Four small rotors lift an indoor toy quadcopter of 68 g. Two of them turn counter-clockwise seen from above; this is their propeller. Heights are from the flat top of the motor's pod.

- Shaft: 1.0 mm, ending 4.1 mm above the pod. No other fixing is available, and the owner should be able to fit a spare.
- Motor: 0.95 mN m at 26,500 rpm at 3.7 V.
- Lift: 17 g to hover; aim for 25 g at that speed.
- Next rotor axis: 59.2 mm away, with the same size of propeller.
- A light ring sweeps a sphere of 76 mm radius. Its centre is 42.5 mm to the side of the shaft and 14 mm below the datum.
- The body rises to 2.5 mm from 20 mm out.
- Blades hit walls and furniture often.
- Needed: 400,000 a year.

Lift for a given power grows with diameter, so I start from the room. At 55 mm, neighbouring tips pass 4.2 mm apart and the ring clears them by 3.4 mm.

Two blades and a hub are moulded in one piece of PP, which bends in a knock. The blade is widest, 7.4 mm, at 15 mm radius. Its angle falls from 27 degrees at the root to 8.5 at the tip. Between 10 and 24 mm radius that is an advance of 25 to 31 mm a turn, so the whole working length pulls. The section has 4 per cent camber and thins toward both edges. Measured along the shaft, it is 1.1 mm thick at the root and 0.7 at the tip; square to the blade, the root has 0.98 mm. The lift of 25 g is an estimate to be tested.

The hub is 4.2 mm across and starts 0.2 mm above the pod. Its 0.96 mm bore grips the shaft over 3.6 mm, above a lead-in for pressing on. The blades sit 4.9 mm up the hub, clear of the body.

The clockwise propeller is this one's mirror image and fits the same shaft. A spare of the wrong hand would push the toy down, so each kind needs its own letter on top of both blades, at 15 mm radius. This one has an A, 2 mm high and raised 0.15 mm along the shaft. Mirrored, it would still read A, so I ask the clockwise propeller's designer for a B of the same size in its place. The owner matches the letter on the old propeller, or on the one diagonally opposite. The lift is to be tested with the letters on.

The model, in FreeCAD:

```python
"""Propeller CCW. Its z = 0 is the hub's underside, 0.2 above the pod's top; POD_TOP and HUB_Z are heights above the ground the toy stands on."""

import math
import FreeCAD as App
import Part
from FreeCAD import Vector

WALL = 0.9
POD_TOP = 36
LIFT_MOTOR = (7, 20, 1, 5, 2.5)
MOTOR_FACE_Z = POD_TOP - WALL
SHAFT_GRIP = 0.04  # interference of the small press fits, as in the propellers and pinions sold for these shafts
HUB_D, HUB_H, HUB_Z, BLADE_Z = 4.2, 7.6, 36.2, 4.9
BLADE = [(1.2, 3, 27, 1.1), (3, 3.9, 27, 1.05), (6, 5.3, 25, 0.95), (10, 6.7, 22, 0.9), (15, 7.4, 18, 0.85), (20, 6.9, 13, 0.85),
         (24, 5.4, 10, 0.85), (26.4, 3.4, 9, 0.8), (27.5, 1.2, 8.5, 0.7)]
AEROFOIL = [(0, 0.3), (0.1, 0.68), (0.24, 0.96), (0.55, 1), (0.87, 0.97), (0.95, 0.74), (1, 0.33)]  # from tail to nose: share of the chord and of the thickness
BLADE_CAMBER = 0.04
# The letter A on each blade, its top toward the tip: outline, eye and height above the blade. The clockwise propeller needs a B
MARK = [(14, -1), (16, -0.2), (16, 0.2), (14, 1), (14, 0.62), (14.45, 0.44), (14.45, -0.44), (14, -0.62)]
MARK_EYE, MARK_RISE = [(14.8, -0.3), (15.55, 0), (14.8, 0.3)], 0.15
SIDES = (-1, 1)


def lean(height, angle):
    """How far a slope rises over a length; here, the blade across its width."""
    return abs(height) * math.tan(math.radians(angle))


def prism(outline, height):
    points = [Vector(x, y, 0) for x, y in outline]
    return Part.Face(Part.makePolygon(points + points[:1])).extrude(Vector(0, 0, height))


def make_blade():
    sections = []
    for radius, width, pitch, thick in BLADE:
        mean = [((u - 0.5) * width, BLADE_Z + lean(width, pitch) * (u - 0.5) + 4 * BLADE_CAMBER * width * u * (1 - u)) for u, _ in AEROFOIL]
        curves, ends = [], []
        for side in SIDES:
            points = [Vector(radius, y, z + side * share * thick / 2) for (y, z), (_, share) in zip(mean, AEROFOIL)]
            curve = Part.BSplineCurve()
            curve.interpolate(points)
            curves.append(curve.toShape())
            ends.append((points[0], points[-1]))
        upper, lower = curves
        tail = Part.LineSegment(lower_start := ends[1][0], ends[0][0]).toShape()
        nose = Part.LineSegment(ends[0][1], ends[1][1]).toShape()
        sections.append(Part.Wire([upper, nose, lower, tail]))
    blade = Part.makeLoft(sections, True, False, False, 8)

    # the letter, cut from a copy of the blade that is lifted by its height
    letter = prism(MARK, HUB_H).cut(prism(MARK_EYE, HUB_H))
    letter = letter.common(blade.translated(Vector(0, 0, MARK_RISE)))
    return blade.fuse(letter).removeSplitter()


def make_hub():
    hub = HUB_D / 2
    rounding = 1.2
    shoulder = Vector(hub, 0, BLADE_Z + 1.4)
    corner = Vector(hub - 0.05, 0, HUB_H)
    side = (corner - shoulder).normalize()

    # the rounded top corner, tangent to the side and to the top
    setback = rounding * math.tan(math.acos(-side.x) / 2)
    arc_start = corner - side * setback
    arc_end = corner - Vector(setback, 0, 0)
    centre = arc_end - Vector(0, 0, rounding)
    arc_middle = centre + (corner - centre).normalize() * rounding

    outline = Part.makePolygon([arc_end, Vector(0, 0, HUB_H), Vector(0, 0, 0), Vector(hub - 0.25, 0, 0),
                                Vector(hub, 0, BLADE_Z - 1.4), shoulder, arc_start])
    arc = Part.Arc(arc_start, arc_middle, arc_end).toShape()
    profile = Part.Face(Part.Wire(outline.Edges + [arc]))
    return profile.revolve(Vector(0, 0, 0), Vector(0, 0, 1), 360)


def make_propeller_ccw():
    blade = make_blade()
    opposite = blade.rotated(Vector(0, 0, 0), Vector(0, 0, 1), 180)
    propeller = make_hub().fuse([blade, opposite]).removeSplitter()

    bore = (LIFT_MOTOR[2] - SHAFT_GRIP) / 2
    propeller = propeller.cut(Part.makeCylinder(bore, MOTOR_FACE_Z + LIFT_MOTOR[3] - HUB_Z))
    return propeller.cut(Part.makeCone(bore + 0.3, bore, 0.3))


result = make_propeller_ccw()
Part.show(result)
```
